This base is the turning floor of a data module on a servo motor, and carries its circuit board and cover; 12,000 are needed a year. With heights from the motor's pad, the swivel axis as origin and x toward the data socket, it turns on a neck 15.95 across, whose rubber ring at height 10.3 must seal in the base's bore, and rests on a collar at height 7, pressed down with 95 N by a spring, 20 outside and 16.3 inside, that is 1.3 high under a ring at 14.6; a curved slot in the collar, 3.1 wide on radius 10.3 and open from height 3.8, runs from −58.6° to 193.6° along its centre line and must limit the turn to 215°. The board's underside lies at 23 with M2 screws at (10.5, −9.4) and (31.2, 9.4); the cover sits at 11, 30.4 wide from x −16.3 to 52, and at 13 out to x 58, with M2.5 screws from below at (25, ±11.6) and (55.2, ±11.6). The heads of four fixed screws, 16 from the axis at 45°, 135°, 225° and 315°, reach height 6.6 and must stay within a driver's reach, and someone may push the socket end, 65 out, with 100 N.

I make the base a flat plate from height 7 to 11, which passes the fixed screw heads by 0.4. Its plan, which the cover shares, is notched on both sides of the nose: as the base turns, each screw comes to lie in a notch, with room for a driver 4 across, the one at 45° only in the last 7° before the stop. Round the neck it rises to a hub that ends at 13.3, so the swivel's bore is 5.7 long above its lead-in and the spring gets its 1.3. The bore is reamed to 16 H8 and the spring's seat is faced. Apart from drilled holes, the rest stays as cast.

A380, die-cast, gives hub, board posts and stop lug in one piece. The two posts reach to 23 and are tapped M2.

The lug hangs into the collar's slot. It is 40° long, because that uses up just the part of the slot that leaves 215° of travel. A push of 100 N at 65 is about 630 N at radius 10.3, or 87 MPa on the lug's end, 2.6 wide and 2.8 high.

In front a bar carries the cover's ledge. Its underside is raised to 9.3, and the two front screws start there. All four cover screws pass through holes of 2.9.

The part in CadQuery (millimetres):

```python
"""Module base."""

import math
import cadquery as cq

STOCK = 0.6
DRAFT_IN = 2
DRAFT_LOW = 4
NECK_D = 16
HUB_TOP = 13.3
HUB_FACE_R = 10.5
STOP_R, STOP_W, STOP_ARC, STOP_TIP = 10.3, 2.6, 40, 4.2  # 100 N on the socket end gives it 87 MPa
BASE_Z, CASE_Z, CASE_TOP = 7, 11, 44
CASE_HALF = 15.2
CASE_FRONT = 52
CASE_BACK = -6.5
NOSE = -16.3
NOSE_HALF = 9.5
LEDGE_END = 58
LEDGE_Z = 13
BAR_Z = 9.3
NOSE_HOLE, NOSE_HOLE_DEPTH, NOSE_HOLE_Z = 2.5, 2, 9
FRONT_CASE_SCREW, MID_CASE_SCREW = (55.2, 11.6), (25, 11.6)
BOARD_Z = 23
BOARD_SCREWS = [(10.5, -9.4), (31.2, 9.4)]
THREADS = {2: (0.4, 1.6), 2.5: (0.45, 2.05), 3: (0.5, 2.5), 4: (0.7, 3.3), 5: (0.8, 4.2), 6: (1, 5), 8: (1.25, 6.8), 12: (1.75, 10.2)}
BOARD_TAP = (2, 4.5, 5.8)
CASE_HOLE = 2.9
DRILL_POINT = 140


def both_sides(corners):
    return corners + [(p[0], -p[1], *p[2:]) for p in reversed(corners) if p[1]]


FRONT_CASE_SCREWS, MID_CASE_SCREWS = both_sides([FRONT_CASE_SCREW]), both_sides([MID_CASE_SCREW])


def rounded(corners):
    """Each corner as (start, middle, end) of its arc."""
    for k, (x, y, radius) in enumerate(corners):
        here = cq.Vector(x, y)
        back, ahead = ((cq.Vector(*corners[i % len(corners)][:2]) - here).normalized() for i in (k - 1, k + 1))
        half = back.getAngle(ahead) / 2
        leg = radius / math.tan(half)
        yield here + back * leg, here + (back + ahead).normalized() * (radius / math.sin(half) - radius), here + ahead * leg


def outline(work, corners):
    """A closed wire through corners, each rounded by its own radius."""
    arcs = list(rounded(corners))
    work = work.moveTo(arcs[-1][2].x, arcs[-1][2].y)
    for start, middle, end in arcs:
        work = work.lineTo(start.x, start.y).threePointArc((middle.x, middle.y), (end.x, end.y))
    return work.close()


def inset(corners, by):
    """The same counterclockwise outline, with every side moved inward."""
    points = [cq.Vector(*p[:2]) for p in corners]
    moved = []
    for p, before, here, after in zip(corners, points[-1:] + points, points, points[1:] + points[:1]):
        a, b = (here - before).normalized(), (after - here).normalized()
        shift = cq.Vector(0, 0, 1).cross(a + b) * (by / (1 + a.dot(b)))
        radius = p[2] - by * math.copysign(1, a.cross(b).z)
        moved.append((here.x + shift.x, here.y + shift.y, radius))
    return moved


def drafted(plan, start, end, draft):
    """A plan at height start, narrowing by the draft toward end."""
    by = abs(end - start) * math.tan(math.radians(draft))
    work = outline(cq.Workplane("XY", origin=(0, 0, start)), plan)
    return outline(work.workplane(offset=end - start), inset(plan, by)).loft(ruled=True)


def turned(profile):
    """A profile of (radius, z) corners, revolved about z."""
    return cq.Workplane("XZ").polyline(profile).close().revolve(360, (0, 0), (0, 1))


def drill_tip(d):
    return d / 2 / math.tan(math.radians(DRILL_POINT / 2))


def stepped_hole(d, depth, pilot, pilot_depth, lead=0.3):
    """A chamfered hole below z = 0 that ends in its pilot drill's point."""
    return turned([(0, 0), (d / 2 + lead, 0), (d / 2, -lead), (d / 2, -depth), (pilot / 2, -depth), (pilot / 2, -pilot_depth), (0, -pilot_depth - drill_tip(pilot))])


def tapped(size, depth, drilled):
    return stepped_hole(size, depth, THREADS[size][1], drilled, 0.1)


def stop_lug():
    """The stop lug, an arc-shaped slot in plan, drafted down to its tip."""

    def at(radius, angle):
        return radius * math.cos(math.radians(angle)), radius * math.sin(math.radians(angle))

    outer, inner, end = STOP_R + STOP_W / 2, STOP_R - STOP_W / 2, STOP_ARC / 2
    return (
        cq.Workplane(cq.Plane(origin=(0, 0, BASE_Z), xDir=(1, 0, 0), normal=(0, 0, -1)))
        .moveTo(*at(outer, -end))
        .threePointArc(at(outer, 0), at(outer, end))
        .tangentArcPoint(at(inner, end), relative=False)
        .threePointArc(at(inner, 0), at(inner, -end))
        .tangentArcPoint(at(outer, -end), relative=False)
        .close()
        .extrude(BASE_Z - STOP_TIP, taper=DRAFT_IN)
    )


def case_outline(front=CASE_FRONT, corner=1.4):
    """The module in plan: a box with a rounded nose, notched for a driver on the fixed screws."""
    return both_sides([(front, CASE_HALF, corner), (CASE_BACK, CASE_HALF, corner), (CASE_BACK - 0.3, NOSE_HALF + 0.5, 2.5), (NOSE + 2.6, NOSE_HALF, corner + 0.2), (NOSE - 0.9, 0, 14)])


def module_base_casting():
    base = drafted(case_outline(front=CASE_FRONT + 0.3), CASE_Z, BASE_Z, 2)
    bar = both_sides([(LEDGE_END, CASE_HALF - 0.4, 2.5), (CASE_FRONT + 0.2, CASE_HALF - 0.4, 0.5)])
    base = base.union(drafted(bar, CASE_Z, LEDGE_Z, 3))
    base = base.union(drafted(both_sides([bar[0], (CASE_FRONT - 2, CASE_HALF - 0.4, 0.5)]), CASE_Z, BAR_Z, 3))
    top = cq.Workplane("XY", origin=(0, 0, CASE_Z))
    hub = top.circle(NECK_D / 2 + 2.2).extrude(HUB_TOP + STOCK - CASE_Z, taper=DRAFT_LOW)
    base = base.union(hub)
    for at in BOARD_SCREWS:  # posts of the board
        post = cq.Workplane("XY", origin=(*at, CASE_Z)).circle(2.8).extrude(BOARD_Z - CASE_Z, taper=2)
        base = base.union(post)
    base = base.cut(turned([(0, BASE_Z), (NECK_D / 2 + 0.5, BASE_Z), (NECK_D / 2 - 0.3, BASE_Z + 1), (NECK_D / 2 - 0.6, HUB_TOP + STOCK), (0, HUB_TOP + STOCK)]))  # cored with its lead-in
    return base.union(stop_lug())


base = module_base_casting()
base = base.cut(cq.Workplane("XY").circle(NECK_D / 2).extrude(CASE_TOP))
# the seat of the swivel's spring
base = base.cut(cq.Workplane("XY", origin=(0, 0, HUB_TOP)).circle(HUB_FACE_R).extrude(2 * STOCK))
base = base.cut(cq.Workplane("XY").pushPoints(FRONT_CASE_SCREWS + MID_CASE_SCREWS).circle(CASE_HOLE / 2).extrude(CASE_TOP))
for x, y in BOARD_SCREWS:
    base = base.cut(tapped(*BOARD_TAP).translate((x, y, BOARD_Z)))
nose_hole = (
    cq.Workplane("XZ", origin=(NOSE, 0, NOSE_HOLE_Z))
    .polyline([(-1, 0), (-1, NOSE_HOLE / 2), (NOSE_HOLE_DEPTH, NOSE_HOLE / 2), (NOSE_HOLE_DEPTH + drill_tip(NOSE_HOLE), 0)])
    .close()
    .revolve(360, (0, 0), (1, 0))
)
base = base.cut(nose_hole)

result = base
```
